One small part has to clamp a computer board onto a pillar and carry a plastic battery deck above it. Heights are from the board's upper face, in mm.

- Board: 1.6 thick, with a 2.9 hole.
- Pillar below the board: brass, 5 across flats, tapped M2.5 to a depth of 8.
- Deck: 2 thick, underside at 4.2, with a 4.0 hole. It needs locating sideways.
- Deck screw: M2, 3 long under a flat head 6 across. Tightening it must not squeeze the plastic.

Pack and deck weigh under 200 g; a thumb pushes with 30 N when cells are fitted. The computer is sometimes replaced, so the joint must survive repeated tightening with a small spanner. Dry classrooms; 10,000 a year.

Threads at both ends, a spanner grip and repeated use point to metal. Free-cutting brass in 5 mm hexagon bar gives the flats for nothing, matches the pillar, and turns quickly at 10,000 a year.

The hexagon is 4.2 long, which sets the deck's height. Its lower face clamps the board. The M2.5 stud is 6 long, so 4.4 enters the pillar; the 1.2 left unthreaded at its root lies within the board's thickness.

On top stands a round sleeve, 3.6 across and 2.0 high. It locates the deck with 0.2 clearance all round and ends level with the deck's top face. The screw's head therefore tightens on brass, while its rim holds the plastic down.

The sleeve is tapped M2 for 3.7, enough for the 3 mm screw, and 0.8 of wall remains outside the thread. The drill's point stops 1.3 above the hexagon's lower face, so the stud stays solid.

The part in FreeCAD (millimetres):

```python
"""Brass spacer. Its stud clamps the computer on the pillar; its sleeve pilots the deck, and takes the deck screw's force."""

import math
import FreeCAD as App
import Part
from FreeCAD import Vector

spacer_length = 4.2
pillar_flats = 5
pillar_thread = 2.5
hexagon_chamfer = 0.3
stud_length = 6
sleeve_d = 3.6
sleeve_thread, sleeve_thread_depth, sleeve_drill, sleeve_drill_depth = 2, 3.7, 1.6, 4.4
deck_thickness = 2


def slope(degrees):
    return math.tan(math.radians(degrees))


def turned(profile):
    """A solid of revolution about Z from its (r, z) corners."""
    # Drawn towards +Y, the seam meets a flat of the hexagon and not a chamfered corner
    points = [Vector(0, r, z) for r, z in profile]
    face = Part.Face(Part.makePolygon(points + points[:1]))
    return face.revolve(Vector(0, 0, 0), Vector(0, 0, 1), 360)


def hexagon(flats, length, chamfer_size=hexagon_chamfer):
    """Hexagon bar with turned chamfers."""
    corner = flats / math.sqrt(3)
    points = [Vector(corner * math.cos(math.radians(a)), corner * math.sin(math.radians(a)), 0) for a in range(0, 360, 60)]
    bar = Part.Face(Part.makePolygon(points + points[:1])).extrude(Vector(0, 0, length))
    return bar.common(turned([(0, 0), (corner - chamfer_size, 0), (corner + 0.1, chamfer_size + 0.1), (corner + 0.1, length - chamfer_size - 0.1), (corner - chamfer_size, length), (0, length)]))


stud, sleeve, r, core, top = pillar_thread / 2, sleeve_d / 2, sleeve_thread / 2, sleeve_drill / 2, spacer_length + deck_thickness
hole = [(0, 0), (r + 0.15, 0), (r, 0.15), (r, sleeve_thread_depth), (core, sleeve_thread_depth), (core, sleeve_drill_depth), (0, sleeve_drill_depth + core / slope(59))]
part = hexagon(pillar_flats, spacer_length)
part = part.fuse(turned([(0, -stud_length), (stud - hexagon_chamfer, -stud_length), (stud, hexagon_chamfer - stud_length), (stud, 0), (0, 0)]))
part = part.fuse(turned([(0, spacer_length), (sleeve, spacer_length), (sleeve, top - hexagon_chamfer), (sleeve - hexagon_chamfer, top), (0, top)]))
part = part.cut(turned([(x, top - z) for x, z in hole]))

result = part.removeSplitter()
Part.show(result)
```
